We need the fin for the right stern corner of a foam hovercraft hull, 50,000 a year. It is there for the looks, and takes knocks from furniture and pond edges.

Take the datum at the fin's lower front corner, in its middle plane: x aft, y up the fin, z inboard. The plane leans 13° outward from upright. The hull has a pocket, open at the top, into which the fin is lowered. Near its floor the pocket runs from x 7.4 to 30.6 at z 3, and narrows to x 10.7 to 27.3 at z 8.6. The floor rises from y 0.6 in the middle plane to y 1 at z 8.5. Outboard of that, the recess for the fin itself runs from x -0.5 to 40. The joint is permanent and gets wet.

I use the same sort of bead foam as the hull, so the fin gives in a knock and adds next to no weight at the stern. It is moulded lying flat, with the foot pointing into one mould half.

The blade is a raked outline 36 long and 28 high, 5.5 thick, with its corners rounded to 4 and its edges to 2. That leaves room at both ends of the 40.5 recess.

A butt joint along the lower edge would peel at the first sideways knock. So a foot stands out inboard to z 8.5. It is 24 x 17.4 at the middle plane and 16 x 11 at its end, which leaves a little room for glue in the pocket and gives glue faces on several sides. The same taper lets it leave the mould.

The part in CadQuery (millimetres):

```python
"""Right fin."""

import cadquery as cq

FIN_OUTLINE = [(0, 8), (13.5, 28), (32, 27.5), (38, 0), (5, 0)]
FIN_T, FIN_CORNER, FIN_EDGE = 5.5, 4, 2
FOOT_ROOT, FOOT_END, FOOT_L = (7, 0.6, 31, 18), (11, 1, 27, 12), 8.5  # the foot that is glued into the hull


def box(x0, y0, x1, y1, corner, z=0.0):
    """A rectangle between two corner points at height z, with round corners."""
    sketch = cq.Sketch().rect(x1 - x0, y1 - y0).vertices().fillet(corner).reset()
    return sketch.moved(cq.Location(cq.Vector((x0 + x1) / 2, (y0 + y1) / 2, z)))


def make_right_fin():
    fin = (
        cq.Workplane("XY")
        .workplane(offset=-FIN_T / 2)
        .polyline(FIN_OUTLINE)
        .close()
        .extrude(FIN_T)
        .edges("|Z")
        .fillet(FIN_CORNER)
        .faces("|Z")
        .edges()
        .fillet(FIN_EDGE)
    )
    foot = (
        cq.Workplane("XY")
        .placeSketch(box(*FOOT_ROOT, 2), box(*FOOT_END, 2, FOOT_L))
        .loft(ruled=True)
    )
    return fin.union(foot)


result = make_right_fin()
```
